The robot's snow head hangs on pins, two on each side, that pass through a plate. One sliding latch a side must lock both pins. A thumb lifts it 14 mm to release; it stays up by itself and is pushed down to lock.

Datum: the lower pin, with the other 95 mm above it. Pins are 16 mm thick, with an 11 mm neck that ends 4.6 mm ahead of the plate's front face. Two shoulder screws in the plate, 5 mm thick with 4.7 mm under their heads, stand 30 and 64 mm above the datum on the same line. Each has a wave washer under its head to add friction.

A side wall's outer face is 27 mm from that line. It has a window from 39 to 71 mm height for the thumb piece. The upper pin pulls with up to 950 N. Snow, salt and grit; 6,000 a year.

The latch slides in salt and grit, where a coating would wear off and jam it. So it is bare stainless sheet, laser-cut and tumbled smooth.

At 4 mm it fits with play into the 4.6 mm between the plate and the pins' shoulders, and leaves 0.7 mm under the screw heads for the washers.

Each pin has a keyhole: a 17.6 mm hole lets the pin through when the latch is up, and an 11.8 mm slot closes round the neck when it is down. About 55 mm² of sheet then lies behind the pin's shoulder, so 950 N presses with 17 MPa.

Two slots 5.6 mm wide run on the shoulder screws. Their ends stop the latch after 14 mm.

The tab is 16 mm high. With its travel it sweeps 30 mm of the 32 mm window, and it stands 17 mm outside the wall for the thumb.

The part in OpenSCAD (millimetres):

```openscad
// Latch. Two keyholes that drop into the necks of the coupling pins, and a tab for the thumb.
//
// Drawn down, as it locks; the datum, the lower pin's axis, is at x = 0, z = 110, and z points up.

$fn = 96;

PINS_Z = [110, 205];
PIN_D = 16;
PIN_NECK = 11;
PIN_PLAY = 0.8;
LATCH_T = 4;
LATCH_TRAVEL = 14;
LATCH_GUIDES_Z = [140, 174];
LATCH_TAB_Z = 150;
LATCH_GUIDE = 5;

low = PINS_Z[0] - LATCH_TRAVEL - 15;
high = PINS_Z[1] + 13;

// A round-ended slot between two centres.
module slot(a, b, width) {
    hull() {
        translate(a) circle(d = width);
        translate(b) circle(d = width);
    }
}

// The plate with its thumb tab: outer corners of radius 4, inner ones of 3.
module plate() {
    offset(r = 4) offset(delta = -4)
        offset(r = -3) offset(delta = 3)
            polygon([
                [-14, low], [14, low],
                [14, LATCH_TAB_Z], [44, LATCH_TAB_Z],
                [44, LATCH_TAB_Z + 16], [14, LATCH_TAB_Z + 16],
                [14, high], [-14, high]
            ]);
}

module latch() {
    rotate([90, 0, 0])
        linear_extrude(height = LATCH_T, center = true)
            difference() {
                plate();
                for (z = PINS_Z) {
                    slot([0, z - LATCH_TRAVEL], [0, z + 0.5], PIN_NECK + PIN_PLAY);
                    translate([0, z - LATCH_TRAVEL]) circle(d = PIN_D + 2 * PIN_PLAY);
                }
                for (z = LATCH_GUIDES_Z)
                    slot([0, z - LATCH_TRAVEL + 0.3], [0, z - 0.3], LATCH_GUIDE + 0.6);
            }
}

latch();
```
